Bearing housings leave the factory with an open grease port, and the customer later screws a nipple into it. Until then something must keep dust out, stay in place during transport, and come out by hand or with a blade. The port has an Rp 1/8 thread: 9.73 mm at its roots and 8.6 mm at its crests. It is countersunk at 90 degrees to 10.4 mm and runs 7 mm deep to a grease groove that must stay free. The face round it is curved, with a radius of about 32 mm. Temperatures lie between -10 and 70 °C, and 50,000 housings are made each year.

Nothing loads this part but its own grip, so it is one injection moulding in HDPE, which is soft enough not to harm the thread.

Pushing in is quicker than screwing. The 8.2 mm stem clears the crests, and three narrow ribs reach 8.9 mm, 0.15 mm too large on each side. The stem is hollow with a wall of 0.8 to 1 mm, so it springs in between the ribs. I estimate 35 N to push it in, to be tested. The ribs taper over their last 1.2 mm to find the hole.

A 10 mm neck with a 45 degree chamfer sits in the countersink and shuts out dust. The 12.5 mm head is 2 mm thick and overhangs the countersink by 1 mm all round, which gives a blade something to lift. The stem is 6 mm long and ends about 1 mm short of the groove.

CAD program (CadQuery, mm):

```python
"""Plug."""

import cadquery as cq

PORT_SINK, PORT_DRILL = 10.4, 8.6
EDGE = 0.3
ROOT_R = 0.5
PLUG_D, PLUG_H, PLUG_LIFT = 12.5, 2, 0.2
STEM_D, STEM_L, STEM_WALL, NECK_D = 8.2, 6, 0.9, 10
RIBS, RIB_W, RIB_GRIP, RIB_LEAD = 3, 1, 0.3, 1.2  # tight in the thread's crests: 35 N push the plug in

rib, tip = (PORT_DRILL + RIB_GRIP) / 2, PLUG_LIFT + PORT_SINK / 2

# A stem that clears the thread; its ribs ride on the crests, and its wall springs in between them
stem = cq.Workplane("XY").circle(STEM_D / 2).extrude(-STEM_L, taper=1)
ribs = (
    cq.Workplane("XY")
    .polarArray(STEM_D / 2, 0, 360, RIBS)
    .rect(STEM_D / 3, RIB_W)
    .extrude(-STEM_L, taper=1)
)
envelope = (
    cq.Workplane("XZ")
    .polyline([(0, 0), (0, -STEM_L), (STEM_D / 2 - EDGE, -STEM_L), (rib, RIB_LEAD - STEM_L), (rib, 0)])
    .close()
    .revolve(360, (0, 0), (0, 1))
)
stem = stem.union(ribs).intersect(envelope)

# A chamfered neck that closes the port's countersink
neck = (
    cq.Workplane("XZ")
    .polyline([(0, 0), (0, -tip), (NECK_D / 2, NECK_D / 2 - tip), (NECK_D / 2, 0)])
    .close()
    .revolve(360, (0, 0), (0, 1))
)

# Flat head
head = (
    cq.Workplane("XY")
    .circle(PLUG_D / 2)
    .extrude(PLUG_H, taper=1)
    .faces(">Z")
    .edges()
    .fillet(EDGE)
)

# Cored from below
core = (
    cq.Workplane("XY", origin=(0, 0, -STEM_L))
    .circle(STEM_D / 2 - STEM_WALL)
    .extrude(STEM_L, taper=1)
    .faces(">Z")
    .edges()
    .fillet(ROOT_R)
)

result = stem.union(neck).union(head).cut(core)
```
